Design the top and ends of a cover for a chain drive on a carriage deck; separate plates go on its two long sides. Measure heights from the deck and lengths from the large sprocket's axis. With its chain that sprocket is 264 mm across and sits 157 mm up. The small one lies 366 mm further back and 209 mm up. Round its centre is a fixed flange 260 mm across, which can shift 10 mm either way along the chain. All this lies within 59 mm of an upright bracket's face. The bracket, 320 mm wide and 359 mm high with its top corners sloped off from 279 mm up, shuts the rear of that side in place of a plate. The large sprocket's 50 mm shaft passes through both sides, with an 80 mm boss round it on the side away from the bracket, in slots 90 mm wide that are open down to the deck. The deck's front edge is 240 mm ahead of the large sprocket. People walk past, and the cover comes off for greasing. Forty a year.

The fixed flange sets the size more than the chain does. Its top reaches 340 mm above the deck, and its rear edge moves back to 506 mm from the large sprocket's axis. A hat section 350 mm high and 670 mm long clears it by about 7 mm above and 11 mm behind. At the front some 15 mm is left to the chain. The width is 70 mm, which covers everything out from the bracket but the shaft and its boss.

The sides alone don't keep a hand off the chain. Under the shaft each slot leaves 117 mm or more open, just where the chain meets the large sprocket, and the bracket's sloped corners leave two gaps of up to 70 mm under the cover's top. Three changes are therefore asked of the designers of the pieces around this one. The bracket is to keep its full 320 mm width up to its top, so that it stands 9 mm above the cover and 6 mm behind it. The slot in the side plate next to the bracket is to narrow to 60 mm. In each slot an upright plate is to be welded to the deck, 84 mm wide under the boss and 54 mm under the bare shaft, with its top hollowed to follow them 5 mm away. These plates stay on the deck when the cover lifts off, and the strip suits all three changes as it is. Until all three are made, the drive isn't safe for people who walk past.

It is one strip of 3 mm S235, laser cut and bent four times, lips first. Folding gives the top and both ends without a seam, and at forty a year it needs no tool of its own.

The 45 mm lips lie flat on the deck, each with two 6.6 mm holes for M6 screws. The holes are 30 mm from the upright wall, so a key reaches them from above and four screws free the cover.

The part in build123d (millimetres):

```python
"""Chain guard."""

from build123d import *

X, Y, Z = Vector(1, 0, 0), Vector(0, 1, 0), Vector(0, 0, 1)
LOW = (Align.CENTER, Align.CENTER, Align.MIN)
SIDES = (1, -1)
CLEAR = {3: 3.4, 4: 4.5, 5: 5.5, 6: 6.6, 8: 9, 10: 11, 12: 13.5, 16: 17.5, 20: 22}  # clearance holes, ISO 273
COVER_LIP = 45
COVER_T = 3
CHAIN_GUARD_L = 670
CHAIN_GUARD_H = 350
CHAIN_GUARD_W = 70


def on(origin, x, z):
    """The place whose x and z axes point these ways."""
    return Plane(origin, x_dir=x, z_dir=z).location


def facing(origin, z):
    return on(origin, Y if abs(z.X) > 0.99 else X - z * z.X, z)


def corners(x, y):
    return [(u * x, v * y) for u in SIDES for v in SIDES]


def bores(d, depth, into, *points):
    """Holes drilled into the part being built, from these points."""
    with Locations(*[facing(p, into) for p in points]):
        Cylinder(d / 2, depth, align=LOW, mode=Mode.SUBTRACT)


def strip(profile, t, r):
    """The section of folded sheet that lies to the left of a line of corners; r is the inner radius."""
    points = [Vector(*p) for p in profile]
    lefts = [Z.cross(b - a).normalized() for a, b in zip(points, points[1:])]
    others = [points[0] + lefts[0] * t, *[p + (a + b) * (t / (1 + a.dot(b))) for p, a, b in zip(points[1:], lefts, lefts[1:])], points[-1] + lefts[-1] * t]
    with BuildSketch() as section:
        Polygon(*points, *reversed(others), align=None)
        for k, (a, b) in enumerate(zip(lefts, lefts[1:]), 1):
            outer, inner = (points[k], others[k]) if a.cross(b).Z > 0 else (others[k], points[k])
            fillet(section.vertices().sort_by_distance(outer)[0], r + t)
            fillet(section.vertices().sort_by_distance(inner)[0], r)
    return section.sketch


def hat(length, height, lip):
    return [(length / 2 + lip, COVER_T), (length / 2, COVER_T), (length / 2, height), (-length / 2, height), (-length / 2, COVER_T), (-length / 2 - lip, COVER_T)]


def guard_screws(length, width):
    return corners(length / 2 + 30, width / 4)


length = CHAIN_GUARD_L
height = CHAIN_GUARD_H
width = CHAIN_GUARD_W

with BuildPart() as part:
    extrude(strip(hat(length, height, COVER_LIP), COVER_T, COVER_T), amount=width / 2, both=True)
    bores(CLEAR[6], COVER_T, Y, *[(u, 0, v) for u, v in guard_screws(length, width)])

result = part.part
```
